A lifting plate stands upright across an axle beam. When the sling slants, it pulls the plate over along the beam. Two stiffeners per plate have to take that.

- The beam's top is 5 mm steel with 134 mm of flat width. Datum: this top and the plate's inboard face.
- The plate is 10 mm thick. Its lower part is 134 mm wide and 45 mm high.
- The stiffeners stand inboard of the plate, 60 mm to either side of the beam's centre line.
- The sling pulls inward with 1.6 kN, 116 mm above the beam, shared by two stiffeners.
- A cover closes 88 mm above the beam.
- All neighbours are weldable steel. Two plates per machine and 60 machines a year make 240 stiffeners.

The pull makes 1,600 × 0.116 = 186 N m at the beam, 93 N m for each stiffener. Carried by the plate alone, it would go in over a 10 mm wide foot and bend the thin flange. A triangle spreads it along the beam.

I cut it by laser from 8 mm S355, 60 mm long and 40 mm high. Along its foot the section modulus is 8 × 60² / 6 = 4,800 mm³, so the stress is about 19 MPa. The height stops 5 mm short of the wide part of the lifting plate, which leaves a ledge for the weld.

The two tips are blunt, 6 mm each, so the weld does not burn away a sharp point. There are no holes or bends, and one outline serves all four places.

The part in CadQuery (millimetres):

```python
"""Eye gusset. Stands on the beam's top, just inside its side wall, and takes the sling's inward pull.
Drawn lying flat: x runs inboard from the lifting plate's face, y up from the beam's top, and z = 0 is the middle of the thickness."""

import cadquery as cq

EYE_FOOT = 45
GUSSET = 60
BRACKET_T = 8

result = (
    cq.Workplane("XY")
    .polyline([(0, 0), (GUSSET, 0), (GUSSET, 6), (6, EYE_FOOT - 5), (0, EYE_FOOT - 5)])
    .close()
    .extrude(BRACKET_T / 2, both=True)
)
```
